A safety scanner of 0.7 kg hangs beside each castor of a factory tug, and this part carries it. On one side stands a 10 mm steel side plate. A guard of 3 mm steel sheet wraps round the place, its outer face 94 mm from the plate, its upper rim level. The side plate has a window from 37 to 71 mm ahead of the guard's rear outer face, and from 4 mm below the rim to 52 mm above it. The scanner's axis is 47 mm from the plate and 46 mm ahead of the guard's rear outer face. It has four M5 threads on a 56 mm square in its top, 10 mm deep, and an M12 plug in the middle. A rocking castor beam comes to within 106 mm of that rear face. Allow for floor shocks of 3 g. The tugs need 400 a year.

This can be a flat plate lying on the guard's rim, so I laser cut it from 4 mm S235 and weld it to the side plate and the guard. At 3 g the scanner pulls with 21 N. Across the 26 mm middle hole that gives 21 × 92 / 4 / 150 = 3 MPa. The sag is 21 × 92³ / 48 / 210,000 / 301 = 0.005 mm. The plate is thus stiff enough to keep the scanner's beam level, and an M5 × 12 screw still gets 8 mm of thread.

It measures 82.5 × 92.5 mm and ends 84 mm ahead of the guard's rear face, 22 mm clear of the castor beam. Its edges stop at the middle of the guard's 3 mm wall, so half of the rim stays free as a ledge for an outside fillet weld. The side plate's window leaves 13 and 35.5 mm of seam on that side, plenty for 21 N. The screw holes are 6.6 mm, which lets the scanner be squared up after welding. The 26 mm hole lets the plug in from above.

CAD program (CadQuery, mm):

```python
"""Scanner shelf. Welded from above to the side plate, and from outside to the castor guard, half of whose rim it covers.
Drawn as it stands on the tug's right: x runs to the rear from the tug's middle, y outward from its centre line, and z = 0 is the guard's rim. The left one is the same plate turned over"""

import cadquery as cq

SIDE = 300
SIDE_T = 10
BEAM_T = 3
CHASSIS_IN = 190
CHASSIS_OUT = CHASSIS_IN + SIDE_T
SCANNER_SCREWS = (56, 56)
FLANK_SCANNER = (364, 247)  # one hangs in each castor guard, outboard of the side plate and the castor, and looks under the skirts along its flank and behind the tail
GUARD_X, GUARD_IN = (70, 410), 6
SHELF_X, SHELF_T = 326, 4  # the flank scanner's shelf shuts the guard's top from here to its rear end


back, out = GUARD_X[1] - BEAM_T / 2, SIDE - GUARD_IN - BEAM_T / 2
shelf = (
    cq.Workplane("XY", origin=(SHELF_X, CHASSIS_OUT, 0))
    .box(back - SHELF_X, out - CHASSIS_OUT, SHELF_T, centered=False)
    .edges("|Z and >X and >Y")
    .fillet(1.5 * BEAM_T)
    .faces(">Z")
    .workplane(origin=(*FLANK_SCANNER, SHELF_T))
    .hole(26)
    .rarray(*SCANNER_SCREWS, 2, 2)
    .hole(6.6)
)

result = shelf
```
